Inside a 415 V five-pin plug, something has to stop the contacts from being pushed back and keep them apart electrically. That is this part; one goes in each of 20,000 plugs a year.

Take the plug's mouth as z = 0. Five contacts with 9 mm barrels stand evenly on a 26.5 mm circle, from the plug's floor at z = 40 to z = 56. Each has an M3 terminal screw at z = 52 pointing outward, with a 5.6 mm head that must stay reachable from the side. Cores up to 2.5 mm² enter the barrels from behind, into 4 mm bores.

On the axis, a boss 6.5 mm across ends at z = 49, with a 2.35 mm hole 9 mm deep for a 2.9 x 9.5 thread-forming screw, head 5.5 mm. The surrounding plug leaves a 48 mm circle up to z = 52, narrowing to 45 mm at z = 60. Insertion pushes the contacts back with 150 N in all.

The contacts push toward the cable, so a plate lies across their backs: 41 mm across and 3 mm thick, held by the one central screw. With 150 N on the contact circle, the plate sees 150 x 8.25 / (31.4 x 3²/6) = 26 MPa at the hub's edge. That should be tested.

The screw head sits in a well with a 2.2 mm floor, which leaves 7.3 mm of screw in the boss.

Five sleeves reach forward to 0.15 mm from the floor and surround the barrels with 1.6 to 1.9 mm of wall. Each is slotted outward, about 6 mm wide, so the terminal screws can be fitted and driven. Funnel-shaped holes in the plate, 5.8 mm at the back, guide the cores in.

PA6 V0 insulates and resists flame. Everything draws along the axis, so a plain two-plate mould makes it.

The part in FreeCAD (millimetres):

```python
"""Pin carrier."""

import math

import FreeCAD as App
import Part
from FreeCAD import Vector

DRAFT = 1
PLAY = 0.15
CLEAR_D = 3.2
HEAD_D = 5.5
WALL = 2.2
PIN_CIRCLE = 26.5
POLES = {net: -90 - 72 * k for k, net in enumerate(("PE", "L1", "L2", "L3", "N"))}
FLANGE_Z = 40
BARREL_D = 9
BARREL_Z = 56
WIRE_BORE = 4
CARRIER_D, CARRIER_T, HUB_Z = 41, 3, 49


def post(d, z0, z1, draft=0.5):
    """A boss or cored hole, d across at z0 and narrowing toward z1."""
    length = abs(z1 - z0)
    r0 = d / 2
    r1 = r0 - length * math.tan(math.radians(draft))
    if z1 > z0:
        return Part.makeCone(r0, r1, length, Vector(0, 0, z0))
    return Part.makeCone(r1, r0, length, Vector(0, 0, z1))


def pole(net):
    """A pin's place in the plug, its x axis pointing outward."""
    turn = App.Placement(Vector(0, 0, 0), App.Rotation(Vector(0, 0, 1), POLES[net]))
    return turn * App.Placement(Vector(PIN_CIRCLE / 2, 0, 0), App.Rotation())


back = BARREL_Z + CARRIER_T

# a barrier, slotted for the terminal screw
low = (HEAD_D + 1) / 2
high = low - (BARREL_Z - FLANGE_Z) * math.tan(math.radians(DRAFT))
profile = Part.makePolygon([
    Vector(0, -low, FLANGE_Z),
    Vector(0, low, FLANGE_Z),
    Vector(0, high, BARREL_Z),
    Vector(0, -high, BARREL_Z),
    Vector(0, -low, FLANGE_Z),
])
slot = Part.Face(profile).extrude(Vector(BARREL_D, 0, 0))
sleeve = post(BARREL_D + 4, BARREL_Z, FLANGE_Z + PLAY)
sleeve = sleeve.cut(post(BARREL_D + 0.5, FLANGE_Z, BARREL_Z)).cut(slot)

wire_bore = post(WIRE_BORE + 1.8, back, BARREL_Z, 10)
places = [pole(net).toMatrix() for net in POLES]

part = post(CARRIER_D, BARREL_Z, back, DRAFT)
part = part.multiFuse(
    [sleeve.transformed(m) for m in places] + [post(HEAD_D + 4.5, BARREL_Z, HUB_Z, DRAFT)]
)
for m in places:
    part = part.cut(wire_bore.transformed(m))
part = part.cut(post(HEAD_D + 1, back, HUB_Z + WALL, DRAFT))
part = part.cut(post(CLEAR_D, HUB_Z + WALL, HUB_Z))

result = part.removeSplitter()
Part.show(result)
```
